Sideways from the sliding shaft of a weld head reaches an arm that stops the shaft from turning and takes the return spring's pull. From the shaft axis and the arm's mid-plane: it bolts up to a seat 7.4 mm below the axis, against a wall 10 mm to the side, with two M3 threads 14 mm out and ±3 mm along the shaft. A 624 bearing (13 x 4 x 5 mm, inner ring 6.9 mm) starts 52.5 mm out, 11.4 mm below the axis and 2.2 mm ahead, on an M4 stud. Its guide starts 52 mm out. The spring pulls rearward with 15.5 N on an M3 post 46.5 mm out and 3 mm behind. A flat lead's M4 clamp screw sits 29 mm out, and an M3 earth screw 21 mm out and 2 mm ahead. The roller bears up to 4 N. The housing's window ends 5.4 mm below the axis. Yearly quantity: 300.

Low moving mass matters more than strength here, so the arm is a plain 12 x 8 mm bar of 6061, 41.5 mm long, milled. The spring bends it most at its two screw holes: 15.5 N x 32.5 mm over a net section of about 102 mm³ gives 5 MPa.

The end stops 0.5 mm short of the guide. From it a boss, 6.5 mm in diameter and 1 mm high, reaches in to the bearing and touches only the 6.9 mm inner ring, so the outer ring turns freely.

Stud and spring post both need threads near the end. With the stud 2.2 mm ahead and the post 3 mm behind, 1.7 mm of metal is left between them. Earth and clamp screws are tapped straight into the bar. The long edges on the underside have 1 mm chamfers, as the flexing lead passes them.

CAD program (CadQuery, mm):

```python
"""Arm. Root at y = 0, underside at z = 0."""

import cadquery as cq


class Screw:
    def __init__(self, d, pitch, core, clear):
        self.d, self.pitch, self.core, self.clear = d, pitch, core, clear


M3 = Screw(3, 0.5, 2.5, 3.4)
M4 = Screw(4, 0.7, 3.3, 4.5)
TAP_LEAD = 2  # pitches drilled beyond a blind thread
DEEP = {"mount": 7, "bracket": 10, "plate": 12, "shield": 6, "lid": 5.5, "post": 7.5, "clamp": 5.6, "fittings": 7.5, "cover": 5.5,
        "stem": 10, "arm": 9, "stud": 7.7, "guide": 5.5, "keeper": 6.5}  # depth of each blind thread
LEAD_Y = -14
CARRIER_T = 12
ARM_ROOT_Y = 13
ARM_END_Y = -28.5
ARM_T = 8
ARM_EDGE = 1
ARM_SCREW_Y, ARM_SCREW_X = 9, (-3, 3)
ARM_EARTH_AT, ARM_EARTH_Y = 2, 2
ROLLER_AT = 2.2
BOSS_D, BOSS_L = 6.5, 1
SPRING_Y = -23.5
ARM_POST_AT = -3
CLAMP_SCREW_AT = 8

reach = ARM_ROOT_Y - ARM_END_Y
arm = (
    cq.Workplane("XY")
    .box(CARRIER_T, reach, ARM_T, centered=(True, False, False))
    .translate((0, -reach, 0))
    .edges(">Y and >Z").chamfer(ARM_EDGE)
    .edges("<Z and |Y").chamfer(ARM_EDGE)  # the flex lead passes these edges
)

# roller boss, with its blind thread
arm = (
    arm.copyWorkplane(cq.Workplane("XZ", origin=(ROLLER_AT, -reach - BOSS_L, ARM_T / 2)))
    .circle(BOSS_D / 2).extrude(-BOSS_L)
    .pushPoints([(0, 0)]).hole(M4.d, DEEP["stud"])
    .pushPoints([(0, 0)]).hole(M4.core, DEEP["stud"] + TAP_LEAD * M4.pitch)
)

# holes through the arm
arm = (
    arm.copyWorkplane(cq.Workplane("XY", origin=(0, -ARM_ROOT_Y, ARM_T)))
    .pushPoints([(x, ARM_SCREW_Y) for x in ARM_SCREW_X]).hole(M3.clear)
    .pushPoints([(ARM_POST_AT, SPRING_Y), (ARM_EARTH_AT, ARM_EARTH_Y)]).hole(M3.d)
    .pushPoints([(0, LEAD_Y + CLAMP_SCREW_AT)]).hole(M4.d)
)

result = arm
```
